We need a cover for the electronics on the flat side of an actuator housing, 60 mm long and 20 mm high. It works in vacuum, and technicians take it off to change the cable. Heights count from the housing's side face, lengths from its front end, z from mid height.

Under it lies a board 14 mm wide, from 5.5 to 45.6 mm, with sockets up to 4.7 mm high. M2 threads wait at 14 mm, z = -4.8, where the board has a notch 5.6 mm wide, and at 50.5 mm, z = 4.8.

A clamp block, 5 mm long, 14.8 mm wide and 5 mm high, sits between 52.7 and 57.7 mm, and the cover must press it down. Two rubber sleeves leave at the rear: 5 mm across, centred 1.8 mm high at z = 0, and 3 mm across, 1.2 mm high at z = -4.9. The cover may rise up to 10 mm. Yearly need: 200.

With sockets 4.7 mm high and a clamp of 5 mm, the pocket is 5 mm deep. It clears the sockets by 0.3 mm, and its roof bears on the clamp, so the two cover screws also squeeze the cable. A roof of 1.5 mm brings the height to 6.5 mm.

The cover is milled from 6061 flat bar, outside first and then the pocket from below. The pocket is 15 mm wide in an 18 mm cover, which leaves side walls of 1.5 mm. Its corners have a 1.6 mm radius for the cutter.

Each screw passes through a boss that grows from a side wall down to the housing, so tightening does not bend the roof. The bosses are 4.2 mm wide, and the front one fits the board's notch with 0.7 mm on each side. Two notches in the rear end let the rubber sleeves out. The front end is bevelled by 5.5 mm, the rear by 2.5 mm.

The model, in FreeCAD:

```python
"""Side cover."""

import FreeCAD as App
import Part
from FreeCAD import Vector

CLEARANCE = {1.6: 1.8, 2: 2.2}  # ISO 273, medium and fine
M2 = 2
COUNTERSINK_D = 4.4
BODY_L = 40
BLOCK_L = 20
HOUSING_L = BODY_L + BLOCK_L
COVER_T, COVER_W, COVER_NOSE, COVER_HEEL, COVER_BEVEL = 6.5, 18, 5.5, 2.5, 1.5
POCKET_FROM, POCKET_TO, POCKET_W, POCKET_DEPTH, POCKET_R = 5.2, 57.8, 15, 5, 1.6
COVER_SCREWS, COVER_BOSS_W = [(14, -4.8), (50.5, 4.8)], 4.2
CABLE_D = 4
LEAD_D = 2
GROMMET_WALL = 0.5
GROMMET_D, LEAD_GROMMET_D = CABLE_D + 2 * GROMMET_WALL, LEAD_D + 2 * GROMMET_WALL
SQUEEZE, SADDLE_DEPTH = 0.3, 0.4  # from each side: 12% of the cable in its grommet, and 20% of the jacketed motor lead in its own
CABLE_X = GROMMET_D / 2 - SQUEEZE - SADDLE_DEPTH
LEAD_X, LEAD_Z = LEAD_GROMMET_D / 2 - SQUEEZE, -4.9
GROMMETS = [(GROMMET_D, CABLE_X, 0), (LEAD_GROMMET_D, LEAD_X, LEAD_Z)]
CLAMP_L, CLAMP_PLAY = 5, 0.1
CLAMP_Y = POCKET_TO - CLAMP_PLAY - CLAMP_L / 2


def prism(points, direction):
    """The closed polygon through the points, extruded."""
    return Part.Face(Part.makePolygon(points + points[:1])).extrude(direction)


side_view = [Vector(x, y, -COVER_W / 2) for x, y in [
    (0, 0), (COVER_T - COVER_NOSE, 0), (COVER_T, COVER_NOSE), (COVER_T, HOUSING_L - COVER_HEEL),
    (COVER_T - COVER_HEEL, HOUSING_L), (0, HOUSING_L)]]
end_view = [Vector(x, 0, z) for x, z in [
    (0, -COVER_W / 2), (COVER_T - COVER_BEVEL, -COVER_W / 2), (COVER_T, -COVER_W / 2 + COVER_BEVEL),
    (COVER_T, COVER_W / 2 - COVER_BEVEL), (COVER_T - COVER_BEVEL, COVER_W / 2), (0, COVER_W / 2)]]
cover = prism(side_view, Vector(0, 0, COVER_W)).common(prism(end_view, Vector(0, HOUSING_L, 0)))

# Pocket for board and clamp, with a boss from each side wall
pocket = Part.makeBox(POCKET_DEPTH, POCKET_TO - POCKET_FROM, POCKET_W, Vector(0, POCKET_FROM, -POCKET_W / 2))
for y, z in COVER_SCREWS:
    boss_l = 2 * abs(z) + COVER_BOSS_W
    pocket = pocket.cut(Part.makeBox(POCKET_DEPTH, COVER_BOSS_W, boss_l,
                                     Vector(0, y - COVER_BOSS_W / 2, 2 * z - boss_l / 2)))
pocket = pocket.makeFillet(POCKET_R, [e for e in pocket.Edges if e.BoundBox.XLength > POCKET_DEPTH / 2])
cover = cover.cut(pocket)

# Notches for the grommets of the cable and the motor lead
for d, x, z in GROMMETS:
    a, b = Vector(0, CLAMP_Y, z - d / 2), Vector(x, CLAMP_Y, z - d / 2)
    c, e = Vector(x, CLAMP_Y, z + d / 2), Vector(0, CLAMP_Y, z + d / 2)
    notch = Part.Wire([
        Part.LineSegment(a, b).toShape(),
        Part.Arc(b, Vector(x + d / 2, CLAMP_Y, z), c).toShape(),
        Part.LineSegment(c, e).toShape(),
        Part.LineSegment(e, a).toShape(),
    ])
    cover = cover.cut(Part.Face(notch).extrude(Vector(0, HOUSING_L - CLAMP_Y, 0)))

# Countersunk screw holes
for y, z in COVER_SCREWS:
    hole = Part.makeCylinder(CLEARANCE[M2] / 2, COVER_T, Vector(0, y, z), Vector(1, 0, 0))
    countersink = Part.makeCone(COUNTERSINK_D / 2, 0, COUNTERSINK_D / 2, Vector(COVER_T, y, z), Vector(-1, 0, 0))
    cover = cover.cut(hole).cut(countersink)

result = cover.removeSplitter()
Part.show(result)
```
